Under a mower's spinning disc, a free-turning aluminium skid plate of about 0.2 kg hangs from a housing round a 608 bearing (8 x 22 x 7 mm), and this part must hold the plate up against the housing and keep the bearing's outer ring from dropping out. Taking the plate's underside as datum, the plate is 2.5 mm thick with a 23 mm bore, three 2.9 mm thread-forming screws enter the housing at 17 mm radius, the bearing's lower face lies 9.5 mm up, and the head of the shaft's screw with its 10.8 mm washer turns below it, down to 2.7 mm. The ground is 12.5 mm below at the lowest cut, wet grass brushes past, jolts reach 10 g, and 60,000 are needed a year.

Two things have to be held by one set of screws, at two heights. A flat flange of 21.5 mm radius clamps the plate, and a sleeve on it reaches 9.5 mm up through the plate's bore to the bearing.

The sleeve's end is a ring between 9.4 and 10.8 mm radius. It meets only the bearing's outer ring, so the inner ring and the shaft's screw turn freely inside it. The floor is closed, which keeps grass from winding round that screw.

A 10 g jolt on the plate pulls with about 20 N, or 7 N a screw. The flange is 2.2 mm thick, and its lower edge is rounded to slide over grass. With the screw heads it stays well above the ground. PA6-GF30 keeps the short sleeve stiff, and the cap leaves a two-plate mould parted at its clamping face.

The model, in CadQuery:

```python
"""Skid cap. Clamps the plate, and keeps the bearing's outer ring in its seat. The plate's underside lies at z = -7.5."""

import cadquery as cq

SMALL_CLEAR = 3.2
CUTTER_HUB = (9, 26)
BEARING = (8, 22, 7)  # 608
SKID_THICK = 2.5
SKID_TOP = -5
SKID_SCREW_R = 17

SKID_BEARING_AT = CUTTER_HUB[0] - BEARING[2]
SKID_CAP_TOP = SKID_TOP - SKID_THICK
SKID_CAP_LOW = SKID_CAP_TOP - 2.2

cap = (
    cq.Workplane("XZ")
    .polyline([
        (0, SKID_CAP_LOW),
        (SKID_SCREW_R + 4.5, SKID_CAP_LOW),
        (SKID_SCREW_R + 4.5, SKID_CAP_TOP),
        (10.9, SKID_CAP_TOP),
        (10.8, SKID_BEARING_AT),
        (9.4, SKID_BEARING_AT),
        (9.2, SKID_CAP_TOP),
        (0, SKID_CAP_TOP),
    ])
    .close()
    .revolve(360, (0, 0), (0, 1))
    .faces("<Z").edges("%CIRCLE").fillet(1)
    .copyWorkplane(cq.Workplane("XY", origin=(0, 0, SKID_CAP_TOP)))
    .polarArray(SKID_SCREW_R, 0, 360, 3)
    .hole(SMALL_CLEAR, 3)
)

result = cap
```
